- One sheet of a stepper motor's 55 mm stator stack; it carries flux that alternates at up to 833 Hz.
- Datum: the motor axis.
- Rotor: 34.9 mm across, 50 teeth 0.8 wide; radial gap 0.05 mm. Two phases, 200 steps a turn.
- Eight coils, one every 45° from the X axis. Each coil's wires lie 3.8 to 7.0 mm either side of its centre line and 20.5 to 24.3 mm out. Allow 1.3 mm for insulation all round.
- A winding needle enters from the bore and needs 2.2 mm.
- End bells clamp the stack: 57 mm square, with room at (±23.57, ±23.57) for 8.5 mm screw heads.
- M3 clamping screws at (±16, ±25.5).
- Sheets must hold together as a stack before clamping.
- 10.9 million a year.

Nearly eleven million sheets a year means a progressive die. I use 0.5 mm electrical steel.

Poles 45° apart stand 6.25 rotor pitches from each other, which gives the quarter-tooth shift that makes 200 steps. Six teeth at the rotor's 7.2° would overrun the pole face, so they sit at 6.9°, 0.8 wide and 0.9 deep; the outer two on each pole run out to the slot mouths and are 0.9 wide.

The coil and its insulation leave a neck 5 mm wide. Its flux splits two ways, 2.5 mm each, and the yoke has 2.9. Slot mouths are 2.2 for the needle.

The corners are scalloped for the screw heads. Eight 3.4 mm holes, of which the screws use four, keep all four sides alike. Four half-sheared pegs of 1.6 mm, 0.25 high, press into the next sheet. They stand behind the poles, where there is solid metal. The bore is honed to 35 H5 in the finished stack.

The part in FreeCAD (millimetres):

```python
"""Stator lamination."""

import FreeCAD as App
import Part
from FreeCAD import Vector
from math import cos, radians, sin, tan

FRAME = 57
FLAT = 38  # width of each side between the scallops
SCALLOP_R = 4.5
LOBE_R = 1.5
TIE_X, TIE_Y = 32, 51
TIE_CLEAR = 3.4
SHEET = 0.5
PEG_D, PEG_H, PEG_GRIP = 1.6, 0.25, 0.02  # half-sheared interlock
POLES = 8
POLE_ANGLE = 360 / POLES
BORE = 35  # honed to H5
YOKE = 25.6  # from the axis to the bottom of the slots
NECK = 5
SHOE = 19.05  # from the axis to the backs of the shoes
SLOT_R, SLOT_MOUTH = 1.2, 2.2
POLE_TEETH, POLE_TOOTH_ANGLE = 6, 6.9
STATOR_GAP_W = 1.3
GAP_ROOT, GAP_DEPTH, GAP_LAND = 0.55, 0.9, 0.3  # the flanks start parallel at the tips
STATOR_PEGS, STATOR_PEG_R = 4, 26
AXIS = Vector(0, 0, 1)


def turned(x, y, angle):
    """The point x, y turned about the axis."""
    c, s = cos(radians(angle)), sin(radians(angle))
    return x * c - y * s, x * s + y * c


def rounded_polygon(corners):
    """A face from corners (x, y, radius)."""
    points = [Vector(x, y, 0) for x, y, _ in corners]
    bends = []  # start, middle and end of each corner's arc
    for i, (x, y, radius) in enumerate(corners):
        corner = points[i]
        if not radius:
            bends.append((corner, corner, corner))
            continue
        back = (points[i - 1] - corner).normalize()
        ahead = (points[(i + 1) % len(points)] - corner).normalize()
        half = back.getAngle(ahead) / 2
        reach = radius / tan(half)
        middle = corner + (back + ahead).normalize() * (radius / sin(half) - radius)
        bends.append((corner + back * reach, middle, corner + ahead * reach))
    edges = []
    for i, (start, middle, end) in enumerate(bends):
        edges.append(Part.LineSegment(bends[i - 1][2], start).toShape())
        if corners[i][2]:
            edges.append(Part.Arc(start, middle, end).toShape())
    return Part.Face(Part.Wire(edges))


def frame_corners():
    """The square with scalloped corners that the stack and both bells share."""
    quarter = [(FRAME / 2, FLAT / 2, LOBE_R), (FLAT / 2, FLAT / 2, SCALLOP_R), (FLAT / 2, FRAME / 2, LOBE_R)]
    return [(*turned(x, y, a), r) for a in range(0, 360, 90) for x, y, r in quarter]


def slot_corners():
    """A winding slot that lies along X."""
    half = radians(POLE_ANGLE / 2)
    side = [(SHOE, (NECK / 2 - SHOE * sin(half)) / cos(half), SLOT_R), (*turned(YOKE, NECK / 2, -POLE_ANGLE / 2), SLOT_R)]
    middle = [(YOKE / cos(half), 0, SLOT_R)]
    return side + middle + [(x, -y, r) for x, y, r in reversed(side)]


def gap_corners(tip, width):
    """The gap between two teeth whose tips lie at x = tip."""
    side = [(-GAP_DEPTH / 2, width / 2), (GAP_LAND, width / 2), (GAP_DEPTH, GAP_ROOT / 2)]
    return [(tip + x, -y, 0) for x, y in side + [(x, -y) for x, y in reversed(side)]]


STATOR_GAP_ANGLES = [p * POLE_ANGLE + (k - (POLE_TEETH - 2) / 2) * POLE_TOOTH_ANGLE for p in range(POLES) for k in range(POLE_TEETH - 1)]
TIE_PLACES = [(sx * TIE_X / 2, sy * TIE_Y / 2) for sx, sy in ((1, 1), (-1, 1), (-1, -1), (1, -1))]
STACK_HOLES = TIE_PLACES + [(y, x) for x, y in TIE_PLACES]
STATOR_PEG_PLACES = [turned(STATOR_PEG_R, 0, k * 360 / STATOR_PEGS) for k in range(STATOR_PEGS)]


def disc(x, y, radius):
    """A round face about x, y."""
    return Part.Face(Part.Wire(Part.makeCircle(radius, Vector(x, y, 0))))


def stator_profile():
    slot, gap = rounded_polygon(slot_corners()), rounded_polygon(gap_corners(BORE / 2, STATOR_GAP_W))
    mouth_start = (BORE - SLOT_MOUTH) / 2  # just inside the bore
    mouth = Part.makePlane(SHOE + SLOT_R - mouth_start, SLOT_MOUTH, Vector(mouth_start, -SLOT_MOUTH / 2, 0))

    profile = rounded_polygon(frame_corners()).cut(disc(0, 0, BORE / 2))
    slot_angles = [(p + 0.5) * POLE_ANGLE for p in range(POLES)]
    profile = profile.cut([slot.rotated(Vector(), AXIS, a) for a in slot_angles])
    profile = profile.cut([mouth.rotated(Vector(), AXIS, a) for a in slot_angles])
    profile = profile.cut([gap.rotated(Vector(), AXIS, a) for a in STATOR_GAP_ANGLES])
    profile = profile.cut([disc(x, y, TIE_CLEAR / 2) for x, y in STACK_HOLES])
    return profile.Faces[0]


profile = stator_profile()
pegs = STATOR_PEG_PLACES

sheet = profile.extrude(Vector(0, 0, SHEET))
sheet = sheet.cut([Part.makeCylinder(PEG_D / 2, PEG_H, Vector(x, y, 0)) for x, y in pegs])
sheet = sheet.fuse([Part.makeCylinder((PEG_D + PEG_GRIP) / 2, PEG_H, Vector(x, y, SHEET)) for x, y in pegs])

result = sheet.removeSplitter()
Part.show(result)
```
